Two upright panels of a cockpit's shell meet at an angle of 135 degrees, with an open seam of 3 mm between them. Design the piece that joins them from the inside.

The panels are 3 mm aluminium. Height is measured from the deck: the flat part of each panel runs from 0 to 900 mm. At 0 the panels bend outward into a foot, and at 900 they bend inward under the windows; the piece must keep clear of both bends.

The seam must let no light through from 20 to 880 mm up. People lean and kick against the panels, and the whole shell rides on a moving platform. The shell is painted after joining, and the piece is never taken off again. Forty a year.

As the joint is permanent and the panels are aluminium, I weld a folded strip behind the seam. It is laser cut from 3.04 mm 5052-H32, much the same thickness as the panels, so both sides of a weld heat alike.

One 45-degree bend along its length gives the 135-degree angle, so each wing lies flat on its panel. The wings are 40 mm wide. That covers the 3 mm seam against light and leaves a broad lap for stitch welds along the edges.

The strip is 870 mm long, from 15 to 885 mm up, which keeps it clear of both bends. Its own bend makes it a stiff angle, which backs the panels just where their free edges are weakest. It has no holes and fits either way up.

CAD program (FreeCAD, mm):

```python
"""Lower strap, behind the seam of two panels. Z is the height from the deck, and X runs outward through the seam, from the middle of the octagon on whose sides the panels stand. k = 0 is the panels' lowest face, from 0 to 900."""

import math
import FreeCAD as App
import Part
from FreeCAD import Vector

SHEET = 3.04


def about_z(point, angle):
    return App.Rotation(Vector(0, 0, 1), angle).multVec(Vector(*point))


COCKPIT = ((730, 0), (730, 900), (450, 1640), (200, 1950))
STRAP_HALF, STRAP_SHORT = 40, 15  # the straps behind its upright seams


def bend_radius(thickness):
    return math.ceil(1.3 * thickness)


OCTAGON = math.tan(math.radians(22.5))
k = 0

low, high = COCKPIT[k], COCKPIT[k + 1]
a = Vector((low[0] - SHEET) * math.hypot(1, OCTAGON), 0, low[1] + STRAP_SHORT)
port, starboard = (about_z((STRAP_HALF, 0, 0), angle) for angle in (112.5, -112.5))

# Section of the bent sheet, from the port end to the starboard end
inside = bend_radius(SHEET)
outside = inside + SHEET
centre = a - Vector(outside * math.hypot(1, OCTAGON), 0, 0)
outer_bend = [centre + about_z((outside, 0, 0), angle) for angle in (22.5, 0, -22.5)]
inner_bend = [centre + about_z((inside, 0, 0), angle) for angle in (22.5, 0, -22.5)]
outer_port, outer_starboard = a + port, a + starboard
inner_port = outer_port - about_z((SHEET, 0, 0), 22.5)
inner_starboard = outer_starboard - about_z((SHEET, 0, 0), -22.5)

section = Part.Wire([
    Part.LineSegment(outer_port, outer_bend[0]).toShape(),
    Part.Arc(*outer_bend).toShape(),
    Part.LineSegment(outer_bend[2], outer_starboard).toShape(),
    Part.LineSegment(outer_starboard, inner_starboard).toShape(),
    Part.LineSegment(inner_starboard, inner_bend[2]).toShape(),
    Part.Arc(*reversed(inner_bend)).toShape(),
    Part.LineSegment(inner_bend[0], inner_port).toShape(),
    Part.LineSegment(inner_port, outer_port).toShape(),
])
strap = Part.Face(section).extrude(Vector(0, 0, high[1] - low[1] - 2 * STRAP_SHORT))

result = strap
Part.show(result)
```
